Job: hold the four contacts of a 30 A, 480 V plug and close it to water. Datum: front face, running back; angles from the earth, anticlockwise seen from the front.

- Contacts on a 25 mm circle, 90° apart: 11 mm barrels from 4 to 24 mm, 1.5 mm O-ring on a 9.2 mm neck at 6.
- Two M4 screws enter each from outside at 13 and 19.5; wires from behind, 1 nearer the axis.
- Retainer in front: two 2.9 mm screws from behind, radius 17.5, 45° and 225°; sleeves 11.4 wide, 4 deep, round the pins; keyway 2.9 wide at 45°, 4.4 deep, to radius 5.7; 5.5 centre hole to fill.
- Housing: 49.1 mm bore, seat at 6.5; two 3.5 mm screws, radius 19, 135° and 315°, reaching 19.5. Ribs 13.4 apart at 45°, one at 225°, must bar wrong fitting.
- Rim O-ring 44 x 3; screw O-rings 3.5 x 1.2.
- Push 150 N each; 30,000 yearly.

Hot terminals and live metal call for a thermoset, so this is BMC, compression moulded, with draft and no undercuts.

Each barrel has a pocket, 11.2 mm across at its 3 mm floor. The pocket widens forward, which frees the tool and leaves the O-ring squeezed by about 23%. The rim O-ring lies in an open rebate 44.8 mm across and is squeezed by about 27%. Three nibs in each small recess hold the screw O-rings during assembly.

Slots 4.6 mm wide, open to the rear, let the terminal screws in; the screws standing in them also stop the barrels from turning. Funnels 8 mm wide lead the strands in.

The locator is 13 mm wide and runs 20.8 mm behind the flange. The housing screws pass the flange by only 13 mm, so with the locator on the wrong rib they cannot start. A spline and a spigot key the retainer and fill its centre hole.

The part in build123d (millimetres):

```python
"""Contact carrier.

z = 0 on the front face and z points forward, so depths behind it are negative. The earth stands at EARTH_ANGLE, not at 0.
TERMINAL_ZS count from the barrels' front ends, which lie SLEEVE_L behind the front face.
"""

from math import radians, tan
from build123d import *

DRAFT = 0.5
SLOPE = tan(radians(DRAFT))
PLAY = 0.2
PIN_CIRCLE_R = 25 / 2
EARTH_ANGLE = -60  # the pins stand in the standard's places for 480 V
INSERT_R, RETAINER_T, PILOT_D = 24.3, 8.5, 5.5
SLEEVE_L, CARRIER_FLANGE, CARRIER_FLOOR, TOWER_D, FUNNEL_D = 4, 6.5, 3, 16.5, 8
REBATE_R = 22.4
REBATE_L = 4
SCREW_SEAL_BORE, SCREW_SEAL_CORD, RECESS_D, RECESS_DEPTH = 3.5, 1.2, 6.6, 0.95  # O-rings at the screw holes
PINCH, NIB_R = 0.25, 0.8  # three nibs keep each in its recess
INSERT_SCREW_R = 19
INSERT_SCREW_ANGLE = EARTH_ANGLE + 135
RETAINER_SCREW_R, LOCATOR_ANGLE = 17.5, EARTH_ANGLE + 45
LOCATOR_W, WELL_D = 13, 6.4  # keys the carrier to the housing
SPLINE_W, SPLINE_R, SPLINE_L = 2.5, 5.5, 4  # keys the retainer to the carrier
INSERT_SCREW_D = 3.5
RETAINER_SCREW_D = 2.9
BARREL_D = 11
BARREL_L = 20
WIRE_X = -1  # off centre, which leaves the terminal screws a diameter of thread
TERMINAL_D = 4
TERMINAL_ZS = (-9, -15.5)
PIN_FLOAT = 0.3
PIN_POCKET_L = SLEEVE_L + BARREL_L + PIN_FLOAT


def pin_places():
    return PolarLocations(PIN_CIRCLE_R, 4, EARTH_ANGLE)


def insert_screw_places():
    return PolarLocations(INSERT_SCREW_R, 2, INSERT_SCREW_ANGLE)


def retainer_screw_places():
    return PolarLocations(RETAINER_SCREW_R, 2, LOCATOR_ANGLE)


def spline_outline(grow=0):
    with BuildSketch() as outline:
        Rectangle(SPLINE_R + grow, SPLINE_W + 2 * grow, LOCATOR_ANGLE, align=(Align.MIN, Align.CENTER))
    return outline.sketch


def seal_recess():
    with BuildSketch() as recess:
        Circle(RECESS_D / 2)
        with PolarLocations(SCREW_SEAL_BORE / 2 + SCREW_SEAL_CORD - PINCH + NIB_R, 3):
            Circle(NIB_R, mode=Mode.SUBTRACT)
    return recess.sketch


def carrier_pockets():
    """The barrels' pockets, with a lead-in for their O-rings, and the seal recesses at the retainer screws."""
    with BuildPart() as pockets:
        with BuildSketch(Plane.XY.offset(-PIN_POCKET_L)):
            with pin_places():
                Circle((BARREL_D + PLAY) / 2)
        extrude(amount=PIN_POCKET_L, taper=-DRAFT)
        with pin_places():
            Cone(BARREL_D / 2, BARREL_D / 2 + 0.8, 2, align=(Align.CENTER, Align.CENTER, Align.MAX))
        with BuildSketch():
            with retainer_screw_places():
                add(seal_recess())
        extrude(amount=-RECESS_DEPTH)
    return pockets.part


length = PIN_POCKET_L + CARRIER_FLOOR
slot_z = TERMINAL_ZS[0] - SLEEVE_L + TERMINAL_D / 2 + 1
flange_back, rear = Plane.XY.offset(-CARRIER_FLANGE), Plane.XY.offset(-length)
with BuildPart() as carrier:
    with BuildSketch(Plane.XZ):
        Polygon((0, 0), (0, -CARRIER_FLANGE), (INSERT_R - 0.1, -CARRIER_FLANGE), (INSERT_R, -REBATE_L),
                (REBATE_R, -REBATE_L), (REBATE_R - REBATE_L * SLOPE, 0), align=None)
    revolve(axis=Axis.Z)
    with BuildSketch():
        Circle(PIN_CIRCLE_R)
    extrude(amount=-length, taper=1)
    with BuildSketch():
        with pin_places():
            Circle(TOWER_D / 2)
    extrude(amount=-length, taper=1)
    with BuildSketch():  # this spigot fills the retainer's unused pilot hole
        Circle(PILOT_D / 2)
    extrude(amount=RETAINER_T - 1, taper=1)
    extrude(spline_outline(), SPLINE_L, taper=1)
    with BuildSketch(flange_back):  # the locator is longer than the insert screws reach; a retainer screw lies in its well
        Rectangle(INSERT_R, LOCATOR_W, LOCATOR_ANGLE, align=(Align.MIN, Align.CENTER))
        Circle(INSERT_R - PLAY, mode=Mode.INTERSECT)
    extrude(amount=CARRIER_FLANGE - length, taper=3)
    with BuildSketch(flange_back):
        with PolarLocations(RETAINER_SCREW_R, 1, LOCATOR_ANGLE):
            Circle(WELL_D / 2)
    extrude(amount=CARRIER_FLANGE - length, taper=-1, mode=Mode.SUBTRACT)
    add(carrier_pockets(), mode=Mode.SUBTRACT)
    with BuildSketch(rear):  # wire funnels
        with pin_places(), Locations((WIRE_X, 0)):
            Circle(FUNNEL_D / 2)
    extrude(amount=CARRIER_FLOOR, taper=22, mode=Mode.SUBTRACT)
    with BuildSketch(rear):
        Circle(4)
    extrude(amount=length - CARRIER_FLANGE, taper=1, mode=Mode.SUBTRACT)
    with BuildSketch(Plane.XY.offset(slot_z)):  # tool slots, in which the terminal screws key the pins
        with pin_places(), Locations((BARREL_D / 2 - 0.4, 0)):
            Rectangle(4, TERMINAL_D + 0.6, align=(Align.MIN, Align.CENTER))
    extrude(amount=-slot_z - length, taper=-DRAFT, mode=Mode.SUBTRACT)
    with BuildSketch():
        with insert_screw_places():
            Circle((INSERT_SCREW_D + PLAY) / 2)
        with retainer_screw_places():
            Circle((RETAINER_SCREW_D + PLAY) / 2)
    extrude(amount=-CARRIER_FLANGE, taper=-DRAFT, mode=Mode.SUBTRACT)
    with BuildSketch(flange_back):
        with insert_screw_places():
            add(seal_recess())
    extrude(amount=RECESS_DEPTH, mode=Mode.SUBTRACT)

result = carrier.part
```
